A hose of 6 mm bore brings boost air at 2.2 bar to a pressed steel cap, and this connector joins the two. It stands on a flat pad 8.7 mm across and 1 mm thick with a 6 mm hole, may reach 24 mm outward and 1.2 mm beyond the pad's inner face, and needs a clear bore of at least 3 mm. The joint must be airtight and take 100 N sideways on the hose, 14.5 mm from the pad, amid road salt and heat up to 120 °C; we need 100,000 a year.

The side load settles the wall. At the pad the spigot is 5.9 mm outside and 4 mm inside, so 100 N × 14.5 mm on a section modulus of 15.9 mm³ gives 91 MPa, well inside what S235 steel carries. The 4 mm bore also exceeds the air requirement.

The tube is 6.3 mm, a light stretch for the hose, with one 7.7 mm bead to hold it. A short plain nose starts the hose, and 10 mm of plain tube behind the bead takes a clip.

An 8.6 mm foot rests on the pad and steadies the barb. The spigot passes the hole with 0.05 mm a side, right for brazing, and is flared behind the sheet to a 7.3 mm collar, 0.5 mm thick, which holds the barb while it is brazed. Every face is round about one axis, so it is turned and drilled from bar in one chucking; zinc plating follows the brazing.

The part in CadQuery (millimetres):

```python
"""Barb. Its spigot is straight until it is flared to a collar inside the cap."""

import cadquery as cq

SHELL_T = 1
BARB_D, BARB_L, BARB_BORE = 6.3, 18.5, 4
FOOT_D, FOOT_H = 8.6, 1.5
BEAD_D, BEAD_Z, BEAD_W, BEAD_LAND = 7.7, 14.5, 4, 1.2
SPIGOT_D = 5.9
SPIGOT_L = 2
COLLAR_D = 7.3
COLLAR_H = 0.5
BARB_OUTLINE = [(BARB_BORE / 2, BARB_L), (BARB_D / 2, BARB_L, 0.5),
                (BARB_D / 2, BEAD_Z + BEAD_W / 2, 1), (BEAD_D / 2, BEAD_Z + BEAD_LAND / 2, 1),
                (BEAD_D / 2, BEAD_Z - BEAD_LAND / 2, 1), (BARB_D / 2, BEAD_Z - BEAD_W / 2, 1),
                (BARB_D / 2, FOOT_H, 0.5), (FOOT_D / 2, FOOT_H, 0.4), (FOOT_D / 2, 0)]


def profile(*corners):
    """The half section of a solid round piece."""
    points = [c[:2] for c in corners]
    sketch = cq.Sketch().polygon(points + points[:1])
    # corners are (r, z), rounded where they are (r, z, radius)
    for c in corners:
        if len(c) == 3:
            corner = cq.selectors.NearestToPointSelector((c[0], c[1], 0))
            sketch = sketch.reset().vertices(corner).fillet(c[2])
    return sketch.reset()


flared = True

under = -SHELL_T - COLLAR_H
collar = [(SPIGOT_D / 2, -SHELL_T), (COLLAR_D / 2, -SHELL_T), (COLLAR_D / 2, under, 0.3), (BARB_BORE / 2, under)]
end = collar if flared else [(SPIGOT_D / 2, -SPIGOT_L), (BARB_BORE / 2, -SPIGOT_L)]
barb = (
    cq.Workplane("XZ")
    .placeSketch(profile(*BARB_OUTLINE, (SPIGOT_D / 2, 0), *end))
    .revolve(360, (0, 0, 0), (0, 1, 0))
)

result = barb
```
